Design the ring that ends the left half of an 800 mm floating ball and carries the O-ring (750 mm bore, 4 mm cord) of its equator joint, which must come apart for service. With zero at the plane of 48 radial M5 × 16 screws, which stand 4 and 11 degrees to each side of twelve evenly spaced centres and whose tips reach in to 758 mm diameter, and plus toward its own half, a 3 mm aluminium bowl of 754 mm bore is bonded on with its rim at 20 mm; the other half's ring comes over it with a 3 mm lip of 774 mm bore that ends at 9 mm, and a sealing bore of 771 mm from -8 to -17 mm. It helps to carry a 160 kg robot through the 26 mm wide tread strip above, works under water, and is needed 100 times a year.

The ring has three jobs along its width, and each gets its own step. The spigot, 770.7 mm across, carries the O-ring in a 765 mm groove. That stretches the ring by 2%, so it stays put while the halves slide together. There are 3 mm of metal under the groove.

In the middle, a 10 mm wide rib runs inward to 746 mm diameter. It gives the M5 screws nearly 8 mm of thread, and their holes end blind with about 2 mm left, so no water can follow a thread into the hull. At 9 mm a stop meets the other ring's lip and sets the width of the joint.

The bowl butts on a shoulder at 20 mm and is bonded over an 18 mm tail with a 1 mm epoxy line. I roll the ring from an extruded 6061 section, weld and size it, age it to T6 only after that, because welding softens aged metal, and mill spigot, groove and stop in one set-up, so the weld leaves no step under the seal.

The part in build123d (millimetres):

```python
"""Equator hoop."""

from dataclasses import dataclass
from functools import cache
from math import cos, hypot, radians, sin, tan
from build123d import *

SPHERE_R = 400
LINER_RIM_R = 377
STRIP_W = 26
STRIP_T = 10
STRIPS = 12
STRIP_SCREWS = (-11, -4, 4, 11)
HOOP_IN_R, HOOP_T, HOOP_SHOULDER, HOOP_END, HOOP_BOND = 373, 3, 20, 38, 1  # a liner butts on each hoop's shoulder, and is bonded on its tail
HOOP_STOP, HOOP_RIB, HOOP_BACK_R, SPIGOT_IN_R, SPIGOT_END, SPIGOT_LEAD = 9, 10, 383.5, 379.5, 16.5, 1  # the socket's lip meets a stop on the equator hoop
SOCKET_R, SOCKET_RAMP, HOOP_PLAY = 385.5, 4, 0.15  # the sealing bore, and where the ramp up to it begins; the lip before it clears the O-ring
HOOP_GLAND_Z = (-13.8, -8.6)
HOOP_GLAND_R = 382.5
VENT_D = 20
LEAD = 0.5
PITCH = {3: 0.5, 4: 0.7, 5: 0.8, 6: 1, 8: 1.25, 10: 1.5, VENT_D: 1.5}  # ISO 261; M20 has a fine pitch here
DRILL_POINT = 140


def facing(point, way):
    """The place at a point whose z points that way."""
    return Plane(origin=point, z_dir=way).location


def polar(r, angle):
    return r * cos(radians(angle)), r * sin(radians(angle))


def outline(*points, plane=Plane.XZ):
    """A closed sketch through points; a point with a third number is reached by an arc of that radius."""
    with BuildSketch(plane) as sketch:
        with BuildLine():
            for start, end in zip(points, [*points[1:], points[0]]):
                RadiusArc(start[:2], end[:2], end[2]) if len(end) == 3 else Line(start[:2], end)
        make_face()
    return sketch.sketch


def eased(*points):
    """A turned section through (r, z); a third number chamfers that corner."""
    corners = []
    for before, here, after in zip([points[-1], *points], points, [*points[1:], points[0]]):
        if len(here) == 2:
            corners.append(here)
            continue
        for other in (before, after):
            run = hypot(other[0] - here[0], other[1] - here[1])
            corners.append(tuple(here[i] + (other[i] - here[i]) * here[2] / run for i in (0, 1)))
    return corners


@dataclass
class Holes:
    """Like holes, each drilled against the z of its place."""

    at: list
    d: float
    depth: float
    kind: str = "plain"  # or tapped, reamed, cored
    blind: bool = False
    counterbore: tuple = None  # diameter, depth
    countersink: float = 0  # diameter
    above: float = 0  # how far a sloping face rises over the mouth
    angle: float = DRILL_POINT

    @property
    def drill(self):
        return {"tapped": round((self.d - PITCH.get(self.d, 0)) * 10 + 0.01) / 10, "reamed": self.d - 0.15}.get(self.kind, self.d)

    @property
    def drilled(self):
        """How deep the drill's full diameter goes."""
        return self.depth + self.blind * {"tapped": 2.5 * PITCH.get(self.d, 0), "reamed": 1}.get(self.kind, 0)

    @property
    def point(self):
        return self.drill / 2 / tan(radians(self.angle / 2))

    def section(self):
        r, top = self.d / 2, self.above
        mouth = [(r, top)]
        if self.counterbore:
            mouth = [(self.counterbore[0] / 2, top), (self.counterbore[0] / 2, -self.counterbore[1]), (r, -self.counterbore[1])]
        if self.countersink:
            mouth = [(self.countersink / 2 + top, top), (r, r - self.countersink / 2)]
        end = [(r, -self.depth), (0, -self.depth)]
        if self.blind and self.kind != "cored":
            core = [(self.drill / 2, -self.depth), (self.drill / 2, -self.drilled)] if self.drill < self.d else []
            end = [(r, -self.depth), *core, (0, -self.drilled - self.point)]
        return outline((0, top), *mouth, *end)


def drill(*groups):
    for holes in groups:
        with BuildPart() as cutter:
            revolve(holes.section(), Axis.Z)
        with Locations(*holes.at):
            add(cutter.part, mode=Mode.SUBTRACT)


def tapped(at, thread, depth, blind=True, **more):
    return Holes(at, thread, depth, "tapped", blind, **more)


STRIP_SEAT = SPHERE_R - STRIP_T
TREAD_EDGE = STRIP_W / 2
LIP_R = STRIP_SEAT - HOOP_T
STRIP_PLACES = [Rot(0, 0, 360 * (k + 0.5) / STRIPS) for k in range(STRIPS)]


def radial(r, angles):
    return [facing((*polar(r, a), 0), (*polar(1, a), 0)) for a in angles]


def strip_screws(r):
    return [place * at for place in STRIP_PLACES for at in radial(r, STRIP_SCREWS)]


HOOP_SLOPE = [(STRIP_SEAT, TREAD_EDGE), (STRIP_SEAT - (HOOP_SHOULDER - TREAD_EDGE) / 2, HOOP_SHOULDER)]
TAIL_R, WEB_FACE, RIB_R, SPIGOT_R = LINER_RIM_R - HOOP_BOND, HOOP_SHOULDER - HOOP_T, LIP_R - HOOP_PLAY, SOCKET_R - HOOP_PLAY
RIB_END = LEAD - SOCKET_RAMP
HOOP_TAIL = [*HOOP_SLOPE, (TAIL_R, HOOP_SHOULDER), (TAIL_R, HOOP_END, 1), (HOOP_IN_R, HOOP_END), (HOOP_IN_R, WEB_FACE)]
HOOP_INSIDE = [(HOOP_BACK_R, WEB_FACE), (HOOP_BACK_R, HOOP_RIB / 2), (HOOP_IN_R, HOOP_RIB / 2), (HOOP_IN_R, -HOOP_RIB / 2), (SPIGOT_IN_R, -HOOP_RIB / 2), (SPIGOT_IN_R, -SPIGOT_END)]
HOOP_GLAND = [(SPIGOT_R, HOOP_GLAND_Z[0]), (HOOP_GLAND_R, HOOP_GLAND_Z[0]), (HOOP_GLAND_R, HOOP_GLAND_Z[1]), (SPIGOT_R, HOOP_GLAND_Z[1])]
HOOP_SECTION = eased(*HOOP_TAIL, *HOOP_INSIDE, (SPIGOT_R, -SPIGOT_END, SPIGOT_LEAD), *HOOP_GLAND, (SPIGOT_R, RIB_END), (RIB_R, RIB_END), (RIB_R, HOOP_STOP), (STRIP_SEAT, HOOP_STOP))
HOOP_HOLES = [tapped(strip_screws(RIB_R), 5, 9.2)]


@cache
def make_equator_hoop():
    with BuildPart() as hoop:
        revolve(outline(*HOOP_SECTION), Axis.Z)
        drill(*HOOP_HOLES)
    return hoop.part


result = make_equator_hoop()
```
